- The fixed end of a grapple's hydraulic cylinder: it holds the barrel's end cap to a pivot pin.
- Datum: pin axis, at the cylinder's mid-height.
- Pin: 49.9 mm. It runs in two pressed bushes, 58 mm outside and 45 mm long.
- Arm hubs turn on the same pin above and below; their inner faces are 50.25 mm from the datum.
- The cap's flat end face, 78.5 mm in diameter, lies 34 mm from the pin axis.
- Forces along the cylinder: 108 kN pushing, 73 kN pulling.
- Needs an M6 grease nipple, reachable on the side away from the cap.
- Outdoors. 80 eyes a year.

The eye must weld to the cap and hold two bushes in line, so it is a thick S355 sleeve, turned and then milled on one side.

It is 99.5 mm long. That fills the space between the arm hubs with 0.5 mm free at each end, and spreads the two bushes as far apart as they will go. Each has a 58 mm seat, 45 mm deep. The 54 mm bore between them is left smaller, so each bush stops on a shoulder. The 9.5 mm between the bushes holds grease.

The outside is 76.2 mm. In a pull the two side walls carry 73,000 / 1,850 mm² = 39 MPa.

A flat, 34 mm from the axis, seats the cap over a strip about 34 mm wide. It leaves 5 mm of wall over the bushes, where the push goes straight through into the pin.

The M6 grease thread enters the middle bore at 150° from the cylinder's direction, well clear of the weld.

CAD program (CadQuery, mm):

```python
"""Base eye."""

import math
import cadquery as cq

HUB_D, HUB_BORE = 76.2, 53.975
MAIN_BUSH = 58
MAIN_BUSH_L = 45
BASE_GREASE_ANGLE = 150
EYE_HALF = 49.75


def seat(bore, length, raw, z, way):
    """The profile of a bush's seat, from its mouth at z inward."""
    return [(bore / 2 + 1, z), (bore / 2, z + way), (bore / 2, z + way * length), (raw / 2, z + way * length)]


outer = HUB_D / 2
z0 = -EYE_HALF
z1 = EYE_HALF
inside = seat(MAIN_BUSH, MAIN_BUSH_L, HUB_BORE, z1, -1) + seat(MAIN_BUSH, MAIN_BUSH_L, HUB_BORE, z0, 1)[::-1]
flat = 34

eye = (
    cq.Workplane("XZ")
    .polyline([(outer - 1, z0), (outer, z0 + 1), (outer, z1 - 1), (outer - 1, z1), *inside])
    .close()
    .revolve(360, (0, 0, 0), (0, 1, 0))
)

weld_flat = (
    cq.Workplane("XY")
    .box(HUB_D, 2 * HUB_D, 2 * EYE_HALF, centered=(False, True, True))
    .translate((flat, 0, 0))
)

# for grease
way = cq.Vector(math.cos(math.radians(BASE_GREASE_ANGLE)), math.sin(math.radians(BASE_GREASE_ANGLE)), 0)
grease_hole = (
    cq.Workplane(cq.Plane(origin=way * outer, xDir=(0, 0, 1), normal=way * -1))
    .circle(6 / 2)
    .extrude((HUB_D - HUB_BORE) / 2 + 0.3)
)

result = eye.cut(weld_flat).cut(grease_hole)
```
